This level plate ties a laser cutter's cross carriage together. Measure back from the rear face of the upright head plate and sideways from centre, in mm.

Below: guide blocks at 66, ±100 (M6, 35 x 35); stop blocks, 60 wide, at 164, ±118 (M8, 36 wide x 30). Above: a drive centred at 166 (M8, 176 wide x 100), whose pinion, felt wheel and screw heads hang through within 72 sideways and 47 fore and aft; its jack block at 82 (M6, ±16); gussets, 12 thick, at ±142, screwed from below (M5 at 26 and 114). In front: M8 screws at ±85 and ±121, 8 mm dowels at ±103. Also M8x1 switches at 114, ±122; M6 earth points at 26, ±55; 4 mm oil pipes at 66, ±36 and 7, ±24.

The carriage weighs 70 kg and the drive peaks at 2.1 kN, among dust. Make 300 a year.

Guides, drive and head plate must keep their places relative to one another, so one solid plate carries them all. I mill it from 6061-T6, 247 x 296 x 18 mm. It weighs about 2.7 kg; the same plate in steel would add over 5 kg to a 70 kg carriage.

The front edge sets the thickness. Its M8 threads sit at mid-height and leave 5 mm of metal above and below. Two 8 mm dowels are pressed in between them, so the head plate returns to the same place after service.

The width takes in the full length of the stop blocks and the gussets' outer faces. A window of 152 x 106 mm lets the hanging drive parts through, with room to set the mesh.

Guide blocks and gussets are screwed through clearance holes. Drive, jack block, stops and switches use threads in the plate, so only the switches need nuts, to lock them. Oil pipes drop through 8 mm holes. The plate is anodised, with the earth points masked.

CAD program (build123d, mm):

```python
"""Saddle."""

import math
from functools import cache
from build123d import *

FRONT, REAR, SIDE = 2300, -2300, 1200
HEM, WAIST, BROW, TOP = 250, 540, 617, 835
SEAM = 2150
RECESS = 15
SHEET = 2
THICK_SHEET = 3
PLATE = 15
BAND_Y = SIDE - RECESS
BAND_Z = (500, 655)
BALL_YS = (-645, -215, 215, 645)
COVER_POST_XS = [-1980 + 440 * k for k in range(10)]
COVER_POST_Y, FRONT_RIB_YS = (1165, BAND_Y - SHEET), (*BALL_YS, -820, 820)
ZONE = 1135
LEG = 160
LEG_Y = 1060
LEG_Z = 80
FRAME_X = (REAR + SHEET, 2200)
INNER = 840
TUBE = 200
LOW_TUBE_W = 300
FLAT_TUBE = 100
TIE_XS = [2070 - ZONE * k for k in range(4)]
STATIONS = TIE_XS + [FRAME_X[0] + TUBE / 2]
ZONE_XS = [x - ZONE / 2 for x in TIE_XS[:3]]
UPPER_CROSS_XS = [FRAME_X[1] - FLAT_TUBE / 2, -1410, FRAME_X[0] + FLAT_TUBE / 2]
FRAME_LOW = LEG_Z + LEG
LEDGE = FRAME_LOW + FLAT_TUBE
FRAME_TOP = 740
RAIL_Z = 756
RACK_PAD_Y = (928, 958)
SLAT_XS = [2000 - 80 * k for k in range(41)]
COMB_YS = (-750, -250, 250, 750)
COMB_T = 5
SHIELD_Z = (600, 850)
SHIELD_GAP = 10
HOPPER_MOUTH = (290, 255)
DUCT_H = 190
DUCT_ROOF = LEDGE + SHEET + DUCT_H
HANDLE_W = 30
HANDLE_LINE = [(-995, 88), (-1340, HANDLE_W / 2), (-1470, 35)]  # hook, knee on the floor, grip
SERVICE_X = (-2260, -1345)
SERVICE_Y = (300, 800)
PUMP_Y = -420
PUMP_SHELF_Z = 600
BLOCK_25 = (48, 84, 40, 5.5, 35, 6)
BLOCK_15 = (34, 61, 28, 4.3, 26, 4)
DOWEL_PRESS = 0.02
OILER_PITCH = 12
OIL_PORT = 7
OIL_WAY = 8
PINION_TRAVEL = 200
PINION_R = PINION_TRAVEL / math.tau
RACK_BACK = 22
DRIVE_PLATE, DRIVE_SLOTS, DRIVE_WINDOW, JACK = (200, 140, 12), (88, 50), ((-76, 76), (-50, 56)), (50, 16, 15)
STOP_HOLES = (18, 15)
STOP_SEAT = 21
CAM = (120, 12, 20)
Y_BLOCK_XS = (1100, 1580)
Y_PITCH_Y = 962
Y_DRIVE_X = 1260
Y_CAM_Y = RACK_PAD_Y[0] + CAM[1] / 2 - 1
Y_SWITCH_XS = (1135, 1455)
ALU_PLATE = 18
SEAT_X = (1000, 1620)
SEAT_Y = (860, 1158)
UPRIGHT_XS = (1395, 1585)
SEAT_Z = RAIL_Z + BLOCK_25[2]
SEAT_TOP = SEAT_Z + ALU_PLATE
WEB_X = (Y_BLOCK_XS[0] + 30, Y_BLOCK_XS[1] - 30)
WEB_Y = 909
BEAM_X = 1490
BEAM_Z = (955, 1130)
BEAM_W = 180
BEAM_FOOT = 252
BEAM_SEAT = 6
RACK_FENCE = 6
HOOD_SEAM = 1375
HOOD_STEP = (1160, 1135)
HOOD_Y = SEAT_Y[1] + SHEET
HOOD_FRONT = BEAM_X - BEAM_FOOT / 2 - 1
CARRIAGE_Y = -280
X_RAIL_L = 2020
X_TOP_RAIL_X = 1560
X_FRONT_RAIL_Z = 1020
X_BLOCK_Y = 100
X_STOP_X = 1462
X_DOG_Y = 118
X_CAM_X = 1512
X_SWITCH_Y = 122
BEAM_BACK, BEAM_FACE = BEAM_X - BEAM_W / 2, BEAM_X + BEAM_W / 2 + BEAM_SEAT
SADDLE_Z = BEAM_Z[1] + BEAM_SEAT + BLOCK_25[2]
SADDLE_TOP = SADDLE_Z + ALU_PLATE
BOX_HALF = 150
BOX_X = (935, 1750)
BOX_Z = (946, 1547)
CARRIAGE_HALF = BOX_HALF - SHEET
SADDLE_BACK, GUSSET_T = 1379, 12
Z_STROKE = (-85, 35)
BODY_X = BEAM_FACE + BLOCK_25[2]
BODY_FACE = BODY_X + ALU_PLATE
BODY_Z = (960, 1485)
RIB_H = 17
SCREW_X = BODY_FACE + 25
SLIDE_X = BODY_FACE + RIB_H + BLOCK_15[2]
SLIDE_FACE = SLIDE_X + PLATE
SLIDE_Z = (1050, 1345)
MAST_Z = (1295, 1768)
X_CHAIN = (82, 60, 110, 150, 19)
Z_CHAIN = (62.5, 52, 80, 200, 15)
Y_CHAIN_Y = 1103
X_CHAIN_X, X_CHAIN_END, X_CHAIN_RUN = 1075, CARRIAGE_Y - BOX_HALF - 45, 455
Z_CHAIN_END, Z_CHAIN_RUN, CHAIN_FLOOR = 1755, 65, 4
POST_AT = (2285, 1280)
POST_Z = (235, 835)
UP, DOWN, FORE, AFT, FAR, NEAR = (0, 0, 1), (0, 0, -1), (1, 0, 0), (-1, 0, 0), (0, 1, 0), (0, -1, 0)
BOTH = (1, -1)
CUT = Mode.SUBTRACT
ON_BASE = (Align.CENTER, Align.CENTER, Align.MIN)
PITCH = {3: 0.5, 4: 0.7, 5: 0.8, 6: 1, 8: 1.25, 10: 1.5, 12: 1.75, 24: 3}
CLEARANCE = {3: 3.4, 4: 4.5, 5: 5.5, 6: 6.6, 8: 9, 10: 11, 12: 13.5}
WASHER_8 = (16, 8.4, 1.6)
STANDARD = {"Cap screw": "ISO4762", "Button screw": "ISO7380", "Countersunk screw": "ISO10642"}


def slope(degrees):
    return math.tan(math.radians(degrees))


def frame(at, z=UP, x=None):
    return Location(Plane(at, x_dir=x, z_dir=z))


def spot(place, *point):
    return tuple((place * Pos(*point)).position)


def aim(place, way):
    return tuple(round(v, 6) + 0.0 for v in Vector(spot(place, *way)) - place.position)


def corners(u, v):
    return [(-u, -v), (u, -v), (u, v), (-u, v)]


def oblong(us, vs):
    return [(us[0], vs[0]), (us[1], vs[0]), (us[1], vs[1]), (us[0], vs[1])]


def about(middle, half):
    return middle - half, middle + half


def facing(x, y, z, side):
    """A place on the far side, or turned about for the near side."""
    return Location((x, side * y, z), (0, 0, 0 if side > 0 else 180))


def chain_tail(chain, run):
    """A chain starts at its moving pin, runs along x, and bends toward -z; this is the x of its fixed pin."""
    pitch, _, _, radius, links = chain
    return 2 * run + math.pi * radius - pitch * links


def chain_ends(place, chain, run, inside):
    """The mounting faces of the fixed and the moving end bracket; the moving one may lie inside the loop."""
    lift = chain[1] / 2 + CHAIN_FLOOR
    moving = frame((0, 0, -lift), UP, AFT) if inside else frame((0, 0, lift), DOWN, AFT)
    return [place * frame((chain_tail(chain, run), 0, -2 * chain[3] - lift), UP, AFT), place * moving]


X_RAILS = [frame((X_TOP_RAIL_X, -X_RAIL_L / 2, BEAM_Z[1] + BEAM_SEAT), UP, FAR), frame((BEAM_FACE, -X_RAIL_L / 2, X_FRONT_RAIL_Z), FORE, FAR)]
X_BLOCKS = [rail * Pos(X_RAIL_L / 2 + CARRIAGE_Y + s * X_BLOCK_Y, 0, 0) for rail in X_RAILS for s in BOTH]
X_PITCH_X = BEAM_BACK + RACK_FENCE + RACK_BACK
DRIVES = [facing(Y_DRIVE_X, Y_PITCH_Y + PINION_R, SEAT_TOP, s) for s in BOTH] + [Location((X_PITCH_X + PINION_R, CARRIAGE_Y, SADDLE_TOP), (0, 0, -90))]
JACKS = [drive * Pos(0, DRIVE_PLATE[1] / 2 + 14, 0) for drive in DRIVES]
X_DOGS = [frame((X_STOP_X, CARRIAGE_Y + s * X_DOG_Y, SADDLE_Z), DOWN, FAR) for s in (-1, 1)]
SWITCH_NUTS = ([Pos(x, Y_CAM_Y, SEAT_TOP) for x in Y_SWITCH_XS]
               + [Pos(X_CAM_X, CARRIAGE_Y + s * X_SWITCH_Y, SADDLE_TOP) for s in (-1, 1)]
               + [frame((BODY_X, CARRIAGE_Y + 90, SLIDE_Z[1] + run), AFT, FAR) for run in Z_STROKE])
X_CHAIN_AT = frame((X_CHAIN_X, X_CHAIN_END, HOOD_STEP[1] + SHEET + CHAIN_FLOOR + X_CHAIN[1] / 2 + 2 * X_CHAIN[3]), UP, NEAR)
Z_CHAIN_AT = frame((SLIDE_FACE + THICK_SHEET + CHAIN_FLOOR + Z_CHAIN[1] / 2, CARRIAGE_Y, Z_CHAIN_END), FORE, UP)
X_CHAIN_ENDS = chain_ends(X_CHAIN_AT, X_CHAIN, X_CHAIN_RUN, True)
Z_CHAIN_ENDS = chain_ends(Z_CHAIN_AT, Z_CHAIN, Z_CHAIN_RUN, True)
SHELF_Z, CHAIN_POST_X = X_CHAIN_ENDS[1].position.Z, Z_CHAIN_ENDS[0].position.X
BED_EARTH = (-2275, 1065)
EARTHS = [Pos(*BED_EARTH, LEDGE), *(Location((1225, y, SEAT_TOP), (0, 0, 180)) for y in (1135, 1105)),
          *(Location((1600, CARRIAGE_Y + s * 55, SADDLE_TOP), (0, 0, 180)) for s in BOTH), frame((SLIDE_FACE, CARRIAGE_Y - 85, 1200), FORE, UP),
          *(frame((TIE_XS[3] + PLATE / 2, s * 640, 690), FORE, (0, s, 0)) for s in BOTH),
          *(frame((SLAT_XS[-1] - 60, s * (COMB_YS[3] - COMB_T / 2), 770), (0, -s, 0), DOWN) for s in BOTH),
          Pos(BED_EARTH[0], -BED_EARTH[1], LEDGE), frame((REAR + SHEET, -1110, 460), FORE, DOWN)]  # bed, seat, saddle, slide, rear tie, outer carriers, near tube, rear cover
BAY_FRONT = UPPER_CROSS_XS[1] - FLAT_TUBE / 2
X_OIL_WAYS = [(x, CARRIAGE_Y + s * k * OILER_PITCH) for x, k in ((X_TOP_RAIL_X, 3), (BODY_X - OIL_PORT, 2)) for s in BOTH]
BODY_DOWELS = [frame((BODY_X + 12, CARRIAGE_Y + s * 103, SADDLE_Z + ALU_PLATE / 2), AFT, FAR) for s in BOTH]
DATUM = {
    "lower tube": Pos(0, INNER + LOW_TUBE_W / 2, FRAME_LOW + FLAT_TUBE / 2),
    "top tube": Pos(0, INNER + TUBE / 2, FRAME_TOP - TUBE / 2),
    "lower cross tube": Pos(STATIONS[3], 0, FRAME_LOW + FLAT_TUBE / 2),
    "upper cross tube": Pos(UPPER_CROSS_XS[1], 0, FRAME_TOP - TUBE / 2),
    "leg": Pos(STATIONS[0], LEG_Y, LEG_Z),
    "cover post": Pos(COVER_POST_XS[0], COVER_POST_Y[1], HEM + SHEET),
    "front rib": Pos(FRAME_X[1], FRONT_RIB_YS[0], HEM + SHEET),
    "shield": Pos(ZONE_XS[0], INNER - SHIELD_GAP, SHIELD_Z[0]),
    "hopper": Pos(ZONE_XS[0], INNER, HOPPER_MOUTH[1]),
    "duct": Pos(0, 0, LEDGE),
    "service plate": Pos(SERVICE_X[0], SERVICE_Y[0], LEDGE),
    "pump shelf": Pos(BAY_FRONT, PUMP_Y, PUMP_SHELF_Z),
    "ridge": Pos(0, 0, DUCT_ROOF),
    "handle": Pos(0, *HANDLE_LINE[0]),
    "trough": Pos(0, Y_CHAIN_Y, LEDGE),
    "upper panel": Pos(0, SIDE, BROW),
    "lower panel": Pos(0, SIDE, HEM),
    "band": Pos(0, BAND_Y - SHEET / 2, BAND_Z[0]),
    "rear cover": Pos(REAR, 0, HEM),
    "rear deck": Pos(UPPER_CROSS_XS[1], 0, FRAME_TOP),
    "skirt": Pos(FRONT, 0, HEM),
    "brow": Pos(FRONT, 0, BROW),
    "front deck": Pos(SEAM, 0, TOP),
    "light": Pos(0, 0, WAIST),
    "seat base": Pos(SEAT_X[0], SEAT_Y[0], SEAT_Z + ALU_PLATE / 2),
    "seat upright": Pos(UPRIGHT_XS[0], SEAT_Y[1], SEAT_TOP),
    "seat web": Pos(WEB_X[0], WEB_Y, SEAT_TOP),
    "seat top": Pos(BEAM_X, SEAT_Y[1], BEAM_Z[0] - ALU_PLATE / 2),
    "beam": Pos(BEAM_X, 0, BEAM_Z[0]),
    "hood side": Pos(SEAT_X[0], SEAT_Y[1] + SHEET / 2, SEAT_Z),
    "hood inner side": Pos(SEAT_X[0], SEAT_Y[0] - SHEET / 2, SEAT_Z),
    "hood front": Pos(HOOD_FRONT - SHEET / 2, sum(SEAT_Y) / 2, SEAT_TOP),
    "hood wrap": Pos(SEAT_X[0], sum(SEAT_Y) / 2, SEAT_TOP),
    "end cap": Pos(HOOD_SEAM, HOOD_Y, TOP),
    "tray": Pos(SEAT_X[0], 0, HOOD_STEP[1]),
    "saddle": Pos(BODY_X, CARRIAGE_Y, SADDLE_Z),
    "gusset": Pos(BODY_X, CARRIAGE_Y + CARRIAGE_HALF - GUSSET_T / 2, SADDLE_TOP),
    "body": Pos(BODY_X, CARRIAGE_Y, BODY_Z[0]),
    "motor plate": Pos(SCREW_X, CARRIAGE_Y, BODY_Z[1]),
    "slide": Pos(SLIDE_X, CARRIAGE_Y, SLIDE_Z[0]),
    "mast": Pos(SLIDE_FACE, CARRIAGE_Y, MAST_Z[1]),
    "box": Pos(BOX_X[1], CARRIAGE_Y, BOX_Z[1]),
    "shelf": Pos(X_CHAIN_X, CARRIAGE_Y - BOX_HALF, SHELF_Z),
    "chain post": Pos(CHAIN_POST_X, CARRIAGE_Y, BOX_Z[1]),
    "console flange": Pos(STATIONS[0] + LEG / 2, LEG_Y, LEG_Z),
    "console arm": Pos(*POST_AT, POST_Z[0]),
}


class Screws:
    """A pattern of like screws: each is given by the point where its head bears and the way it faces, in each of some places."""

    stock = {}

    def __init__(self, kind, d, length, heads, places=(Location(),), locked=False):
        self.d, self.length, self.name = d, length, f"{kind} M{d}x{length}" + ", thread lock" * (locked or kind != "Cap screw")
        self.heads = [(spot(place, *point), aim(place, way)) for place in places for point, way in heads]
        self.places = [frame(*head) for head in self.heads]
        laid = self.stock.setdefault(self.name, ((kind, d, length), []))[1]
        self.copies = [f"{self.name}-{len(laid) + k + 1}" for k in range(len(self.heads))]
        laid += self.places

    def share(self, k, of):
        size = len(self.copies) // of
        return self.copies[k * size:(k + 1) * size]

    def driven(self, k=0, of=1, clear_by=2):
        """The steps that put them in, or the k-th share of them."""
        ways = {}
        for copy, (_, way) in zip(self.copies, self.heads):
            if copy in self.share(k, of):
                ways.setdefault(way, []).append(copy)
        return [{"put": copies, "from": way, "travel": self.length + clear_by} for way, copies in ways.items()]


CAP, BUTTON, SUNK = STANDARD
BLOCK_25_HOLES = corners(BLOCK_25[4] / 2, BLOCK_25[4] / 2)
STOP_HEADS = [((*hole, STOP_SEAT), UP) for hole in corners(*STOP_HOLES)]
JACK_HOLES = [(-16, 0), (16, 0)]
DRIVE_SCREWS = Screws(CAP, 8, 25, [((*hole, DRIVE_PLATE[2] + WASHER_8[2]), UP) for hole in corners(*DRIVE_SLOTS)], DRIVES)
JACK_BLOCK_SCREWS = Screws(CAP, 6, 25, [((*hole, JACK[2]), UP) for hole in JACK_HOLES], JACKS)
X_BLOCK_SCREWS = Screws(CAP, 6, 25, [((*hole, BLOCK_25[2] + ALU_PLATE), UP) for hole in BLOCK_25_HOLES], X_BLOCKS)
X_DOG_SCREWS = Screws(CAP, 8, 35, STOP_HEADS, X_DOGS)
GUSSET_Y = CARRIAGE_HALF - GUSSET_T / 2
GUSSET_FOOT_SCREWS = Screws(CAP, 5, 30, [((x, y, SADDLE_Z), DOWN) for y in about(CARRIAGE_Y, GUSSET_Y) for x in (1512, 1600)])
BODY_SCREWS = Screws(CAP, 8, 35, [((BODY_FACE, CARRIAGE_Y + s * y, SADDLE_Z + ALU_PLATE / 2), FORE) for s in BOTH for y in (85, 121)])


def block(xs, ys, zs, mode=Mode.ADD):
    with Locations(tuple(sum(span) / 2 for span in (xs, ys, zs))):
        Box(*(abs(b - a) for a, b in (xs, ys, zs)), mode=mode)


def rods(d, starts, way, length, mode=Mode.ADD):
    with Locations(*(frame(at, way) for at in starts)):
        Cylinder(d / 2, length, align=ON_BASE, mode=mode)


def bores(d, points, zs):
    rods(d, [(*point, zs[0]) for point in points], UP, zs[1] - zs[0], CUT)


def across(axis, at):
    return {"X": Plane.YZ.offset(at), "Y": Plane.XZ.offset(-at), "Z": Plane.XY.offset(at)}[axis]


def prisms(axis, outlines, span, mode=Mode.ADD, radius=0):
    """Outlines in the other two coordinates, extruded along the axis."""
    with BuildSketch(across(axis, min(span))) as sketch:
        add([Face(Wire.make_polygon(outline)) for outline in outlines])
        if radius:
            fillet(sketch.vertices(), radius)
    extrude(sketch.sketch, max(span) - min(span), dir={"X": FORE, "Y": FAR, "Z": UP}[axis], mode=mode)


def prism(axis, outline, span, mode=Mode.ADD, radius=0):
    prisms(axis, [outline], span, mode, radius)


def turned(outline, mode=Mode.ADD):
    """An outline of (radius, z), revolved about z."""
    with BuildSketch(Plane.XZ) as sketch:
        Polygon(*outline, align=None)
    revolve(sketch.sketch, Axis.Z, mode=mode)


def clear(*patterns, d=None, counterbore=0):
    """Clearance holes for these screws; a counterbore runs from the head's seat outward."""
    for screws in patterns:
        with Locations(*(place * Pos(0, 0, -screws.length) for place in screws.places)):
            Cylinder((d or CLEARANCE[screws.d]) / 2, screws.length, align=ON_BASE, mode=CUT)
        if counterbore:
            with Locations(*screws.places):
                Cylinder(counterbore / 2, screws.length, align=ON_BASE, mode=CUT)


def tap(*patterns, past=12):
    """Threads for these screws, right through the wall."""
    for screws in patterns:
        with Locations(*(place * Pos(0, 0, -screws.length - past) for place in screws.places)):
            Cylinder(screws.d / 2, screws.length + past, align=ON_BASE, mode=CUT)


@cache
def blind_hole(d, depth, core, core_depth):
    with BuildPart() as hole:
        turned([(0, 0), (d / 2, 0), (d / 2, -depth), (core / 2, -depth), (core / 2, -core_depth), (0, -core_depth - core / 2 / slope(59))])
    return hole.part


def tap_blind(*patterns):
    """Threads two pitches past the screws' tips, drilled two pitches deeper."""
    for screws in patterns:
        pitch = PITCH[screws.d]
        hole = blind_hole(screws.d, screws.length + 2 * pitch, round(screws.d - pitch + 0.01, 1), screws.length + 4 * pitch)
        add([place * hole for place in screws.places], mode=CUT)


def tap_earth(*places):
    """M6; the coat is masked off under the toothed washer."""
    with Locations(*places):
        Cylinder(3, 2 * ALU_PLATE, mode=CUT)


def own(built, place):
    """The piece about its own datum."""
    return Part([solid.moved(place.inverse()) for solid in built.solids()])


def drive_window(drive):
    """Lets the pinion, the felt gear and the reducer's screws through."""
    z = drive.position.Z
    prism("Z", [spot(drive, x, y, 0)[:2] for x, y in oblong(*DRIVE_WINDOW)], (z - ALU_PLATE, z), CUT, 15)


def switch_holes(nuts):
    """M8 x 1."""
    with Locations(*nuts):
        Cylinder(4, 2 * ALU_PLATE, mode=CUT)


pin_hole = blind_hole(8 - DOWEL_PRESS, 30.5, 7.8, 31)
with BuildPart() as p:
    block((SADDLE_BACK, BODY_X), about(CARRIAGE_Y, CARRIAGE_HALF), (SADDLE_Z, SADDLE_TOP))
    drive_window(DRIVES[2])
    clear(X_BLOCK_SCREWS, GUSSET_FOOT_SCREWS)
    tap(DRIVE_SCREWS, JACK_BLOCK_SCREWS, X_DOG_SCREWS)
    tap_blind(BODY_SCREWS)
    add([place * Rot(180, 0, 0) * pin_hole for place in BODY_DOWELS], mode=CUT)
    switch_holes(SWITCH_NUTS[2:4])
    tap_earth(*EARTHS[3:5])
    bores(OIL_WAY, X_OIL_WAYS, (SADDLE_Z, SADDLE_TOP))

result = own(p, DATUM["saddle"])
```
